- Frees a flask that sticks on its ground-glass cone, and carries the wire clip that holds the flask on. Millimetres run toward the flask from the end of the threaded sleeve behind it.
- Sleeve: outside thread 32 x 2, from -20 to 0.
- Glass: a cone 29.2 across at its large end starts at 4; the flask's lip sits there.
- At rest the nut's front face is at 2. Up to three turns forward by hand, at 0.4 Nm, must push the lip off. Take a torque factor of 0.2.
- Clip: 1.6 mm wire. Its two ends point inward and spring into the nut on one cross axis, 14 behind the front face. The legs pass 25 from the nut's axis and must swing freely.
- The clip holds a 30 N flask.
- Contact with water, ethanol and acetone; 3,000 a year.

A thread turns a light twist into a steady push on the lip: 0.4 / (0.2 x 0.032) = 62 N.

- The nut is 18 mm long, and the rear 10 mm is threaded. At rest the thread covers -16 to -6 on the sleeve. After three turns, 6 mm on, it covers -10 to 0 and is still fully engaged.
- In front the bore opens to 33 mm. It clears the cone by 1.9 mm, and the end face meets only the lip.
- Eight ribs, 43 mm across, give the fingers a hold: 0.4 Nm / 21.5 mm = 19 N.
- Two lugs take the clip's ends in holes 1.7 mm wide and 4.6 mm deep. Half the flask's weight presses there with 15 / (1.6 x 4.6) = 2 MPa. The lugs end 22.6 mm from the axis, so the legs swing past.

PP-GF30 stands the solvents. An unscrewing core moulds the thread, and side pins form the clip's holes, so nothing is machined.

CAD program (FreeCAD, mm):

```python
"""Push-off nut. Z runs toward the flask; the sleeve's end, from which the brief measures, lies at Z = 105."""

import FreeCAD as App
import Part
from FreeCAD import Vector
from math import radians, sqrt, tan

SIDES = (-1, 1)
SLEEVE_D = 32
PUSHER_X, PUSHER_THREAD, PUSHER_R, PUSHER_BORE = (89, 107), 10, 19.5, 33  # clears the NS 29/32 cone and bears on the flask's lip
CLIP_X = 93
CLIP_WIRE = 1.6
LUG_R = 22.5


def spin(corners):
    """Revolves (r, z) corners about Z."""
    points = [Vector(r, 0, z) for r, z in corners]
    section = Part.Face(Part.makePolygon(points + points[:1]))
    return section.revolve(Vector(0, 0, 0), Vector(0, 0, 1), 360)


def post(at, along, d, length):
    """A round feature."""
    return Part.makeCylinder(d / 2, length, at, along)


def rounded_rectangle(size, r, z):
    """A wire with rounded corners, centred on Z."""
    x, y = size[0] / 2, size[1] / 2
    k = r * (1 - sqrt(0.5))
    edges = [
        Part.LineSegment(Vector(r - x, -y, z), Vector(x - r, -y, z)),
        Part.Arc(Vector(x - r, -y, z), Vector(x - k, k - y, z), Vector(x, r - y, z)),
        Part.LineSegment(Vector(x, r - y, z), Vector(x, y - r, z)),
        Part.Arc(Vector(x, y - r, z), Vector(x - k, y - k, z), Vector(x - r, y, z)),
        Part.LineSegment(Vector(x - r, y, z), Vector(r - x, y, z)),
        Part.Arc(Vector(r - x, y, z), Vector(k - x, y - k, z), Vector(-x, y - r, z)),
        Part.LineSegment(Vector(-x, y - r, z), Vector(-x, r - y, z)),
        Part.Arc(Vector(-x, r - y, z), Vector(k - x, k - y, z), Vector(r - x, -y, z)),
    ]
    return Part.Wire([edge.toShape() for edge in edges])


def pad(at, size, height, draft, r):
    """A rectangular feature that stands on the point at and narrows by its draft."""
    inset = height * tan(radians(draft))
    bottom = rounded_rectangle(size, r, 0)
    top = rounded_rectangle([side - 2 * inset for side in size], r - inset, height)
    return Part.makeLoft([bottom, top], True, True).translated(at)


CLIP_HOLES = [(Vector(0, s * (LUG_R - 4.6), CLIP_X), Vector(0, s, 0), CLIP_WIRE + 0.1, 40) for s in SIDES]

(back, end), sleeve = PUSHER_X, SLEEVE_D / 2
nut = spin([(sleeve, back), (PUSHER_R + 0.3, back), (PUSHER_R, end - 0.6), (PUSHER_R - 0.6, end), (PUSHER_BORE / 2 + 0.1, end),
            (PUSHER_BORE / 2, back + PUSHER_THREAD), (sleeve, back + PUSHER_THREAD)])
pads = []
for i in range(8):
    grip = pad(Vector(PUSHER_R + 0.2, 0, back), (3.6, 6), end - back - 1.5, 1, r=1)
    pads.append(grip.rotated(Vector(0, 0, 0), Vector(0, 0, 1), 22.5 + i * 45))
for s in SIDES:
    pads.append(pad(Vector(0, s * (LUG_R - 2.2), back), (6, 4.6), 9, 1, r=1))
nut = nut.multiFuse(pads).removeSplitter()
for hole in CLIP_HOLES:
    nut = nut.cut(post(*hole))

result = nut
Part.show(result)
```
